A cover is wanted for the rotating foot of an outdoor robot arm, 20 a year. It turns with a disc of 116 mm radius and keeps rain off the drive and electronics on it. Datum: the turning axis and the disc's top face, z = 0.

A column, 78 mm along x and 44 mm along y, rises through the cover, centred at (-23, -60). On its -y face two M3 screw heads stand 1.65 mm proud at z = 182, and two more at z = 282. For service the cover slides up the column. Three M4 posts end at z = 60, at radius 92 mm and 120°, 185° and 322°.

A motor stands at radius 72 mm, 10°: 57 mm square to z = 51, then 56 mm round to 65.5 and 30 mm round to 70.5. Everything else stays below z = 55. A fixed ring of 125 mm radius lies under the disc, its top at z = -22; don't touch it. Where y is above 0, keep below z = 95, since the arm's tail swings there. The tail's near side is at y = -35, and its rounded lower edge sweeps down to z = 131 there and to z = 111 at y = -15.

Twenty covers a year suit vacuum forming over one cheap tool, and ASA stands sun and rain. The wall is 2 mm. Everything must lift off the tool, so the skirt, the lid and the boss's front lean 7° and the boss's other sides 20°.

The skirt starts at 124 mm radius and ends 5 mm above the fixed ring, so it sheds water past the disc without rubbing. The lid rests on the three posts, its top at z = 62. That is too low for the motor, so a local pad rises to z = 74 over it, and the rest stays low under the arm's tail.

Water must not pool where the column comes through. I lift that opening on a boss to z = 113, 51 mm above the lid. The opening is 81 x 47 mm, which leaves 1.5 mm all round for a sealing strip and lets the cover slide up. Swing the arm level first, or its tail stops the cover early. The cover then slides about 65 mm, to the column's lower screw heads. The strip fills the gap and catches on them, so take those two screws out to lift it further. A sloping gusset joins the boss to the lid at one side.

The part in FreeCAD (millimetres):

```python
"""Turntable cover. z = 0 is the skirt's rim, 17 mm below the disc's top face; x and y are as in the brief."""

import math
import FreeCAD as App
import Part
from FreeCAD import Vector

WAIST_MOTOR_AT = (72, 10)
COVER_POSTS = [(92, angle) for angle in (120, 185, 322)]
WALL = 2
SKIRT_R = 124
SKIRT_H = 62
SKIRT_DRAFT = 7
LID_R = 118
LID_H = 79
COVER_EDGE_R = 5
BOSS_H, BOSS_R, BOSS_HALF, BOSS_BACK, BOSS_DRAFT = 130, 123, 44, -33, 20
GUSSET, GUSSET_AT, GUSSET_TOP, GUSSET_WAY, GUSSET_SLOPE, GUSSET_EDGE_R = (100, 50), (-98, -43), (-62, -22, 124), 200, 44, 4  # the rib that falls from the boss to the lid's left edge
HUMP, HUMP_H, HUMP_EDGE_R = (68, 74, 18), 12, 4  # the raised pad on the lid, over the waist motor
SHOULDER_X = -23
COLUMN_W = 78
COLUMN_FACE = -82
COLUMN_D = 42.5
COLUMN_COVER_T = 1.5
COLUMN_REAR = COLUMN_FACE + COLUMN_COVER_T + COLUMN_D
THREADS = {3: (0.5, 5.5, 5.7, 1.65, 2.5, 3.4), 4: (0.7, 7, 7.6, 2.2, 3, 4.5), 5: (0.8, 8.5, 9.5, 2.75, 4, 5.5),
           6: (1, 10, 10.5, 3.3, 5, 6.6), 8: (1.25, 13, 14, 4.4, 6, 9)}
CLEAR = {d: row[5] for d, row in THREADS.items()}
UP = Vector(0, 0, 1)


def polar(radius, angle):
    return radius * math.cos(math.radians(angle)), radius * math.sin(math.radians(angle))


WAIST_MOTOR = polar(*WAIST_MOTOR_AT)


def rectangle(at, size, radius, z, grow=0):
    """A rectangular wire centred on at, its sides moved outward by grow; radius 0 leaves the corners sharp."""
    x, y = size[0] / 2 + grow, size[1] / 2 + grow
    signs = ((1, 1), (-1, 1), (-1, -1), (1, -1))
    if not radius:
        points = [Vector(at[0] + i * x, at[1] + j * y, z) for i, j in signs]
        return Part.makePolygon(points + points[:1])
    r = radius + grow
    arcs = [Part.makeCircle(r, Vector(at[0] + i * (x - r), at[1] + j * (y - r), z), UP, 90 * n, 90 * n + 90)
            for n, (i, j) in enumerate(signs)]
    edges = []
    for arc, following in zip(arcs, arcs[1:] + arcs[:1]):
        start = arc.valueAt(arc.LastParameter)
        end = following.valueAt(following.FirstParameter)
        edges += [arc, Part.makeLine(start, end)]
    return Part.Wire(edges)


def growth(z, grow, draft):
    """How far a drafted wall stands outside its z = 0 outline at height z."""
    return grow / math.cos(math.radians(draft)) - z * math.tan(math.radians(draft))


def block(at, size, radius, base, height, grow, draft):
    """A drafted block from base up to height. grow moves every face but the base outward."""
    return Part.makeLoft([rectangle(at, size, radius, z, growth(z, grow, draft)) for z in (base, height + grow)],
                         True, True)


def disc(radius, base, height, grow):
    """A drafted disc from base up to height. grow moves every face but the base outward."""
    top = height + grow
    return Part.makeCone(radius + growth(base, grow, SKIRT_DRAFT), radius + growth(top, grow, SKIRT_DRAFT),
                         top - base, Vector(0, 0, base))


def round_top(shape, radius):
    top = max(shape.Faces, key=lambda face: face.CenterOfMass.z)
    return shape.makeFillet(radius, top.Edges)


def cover_skin(grow=0, foot=0):
    """The turntable cover as a solid: a stepped cone with a boss whose front runs on from the skirt, and a gusset beside it."""
    skirt = round_top(disc(SKIRT_R, -foot, SKIRT_H, grow), COVER_EDGE_R + grow)
    lid = round_top(disc(LID_R, -foot, LID_H, grow), COVER_EDGE_R + grow)
    lid.rotate(Vector(0, 0, 0), UP, -100)  # the seam goes inside the boss

    gusset = block(GUSSET_AT, GUSSET, 0, SKIRT_H, BOSS_H, grow, SKIRT_DRAFT)
    gusset = gusset.common(disc(LID_R, 0, BOSS_H, grow - 1))
    normal = Vector(*polar(math.tan(math.radians(GUSSET_SLOPE)), GUSSET_WAY), 1)
    normal.normalize()
    slope = App.Placement(Vector(*GUSSET_TOP) + normal * grow, App.Rotation(UP, normal))
    above = Part.makeBox(400, 400, 200, Vector(-200, -200, 0)).transformed(slope.toMatrix())
    gusset = round_top(gusset.cut(above).Solids[0], GUSSET_EDGE_R + grow)

    spread = BOSS_H * math.tan(math.radians(BOSS_DRAFT))
    boss = block((SHOULDER_X, BOSS_BACK - SKIRT_R / 2), (2 * BOSS_HALF + 2 * spread, SKIRT_R + 2 * spread),
                 10 + spread, SKIRT_H - 3 * COVER_EDGE_R, BOSS_H, grow, BOSS_DRAFT)
    boss = boss.common(disc(BOSS_R, 0, BOSS_H + 10, grow)).Solids[0]
    front = max([face for face in boss.Faces if isinstance(face.Surface, Part.Cone)], key=lambda face: face.Area)
    boss = boss.makeFillet(12 + grow, [edge for edge in front.Edges if edge.BoundBox.ZLength > 1])
    boss = round_top(boss, COVER_EDGE_R + grow)

    hump = round_top(block((0, 0), HUMP[:2], HUMP[2], 0, 2 * HUMP_H, grow, SKIRT_DRAFT), HUMP_EDGE_R + grow)
    place = App.Placement(Vector(*WAIST_MOTOR, LID_H - HUMP_H), App.Rotation(UP, WAIST_MOTOR_AT[1]))
    hump = hump.transformed(place.toMatrix())

    return skirt.multiFuse([lid, boss, gusset, hump]).removeSplitter()


OPENING_AT, OPENING, OPENING_R = (SHOULDER_X, (COLUMN_FACE + COLUMN_REAR) / 2), (COLUMN_W + 3, COLUMN_REAR - COLUMN_FACE + 3), 3.5


def column_opening():
    return Part.Face(rectangle(OPENING_AT, OPENING, OPENING_R, 0))


cover = cover_skin().cut(cover_skin(-WALL, 10))
cover = cover.cut(column_opening().extrude(Vector(0, 0, 2 * BOSS_H)))
for post in COVER_POSTS:
    cover = cover.cut(Part.makeCylinder(CLEAR[4] / 2, BOSS_H + 10, Vector(*polar(*post), -10)))

result = cover
Part.show(result)
```
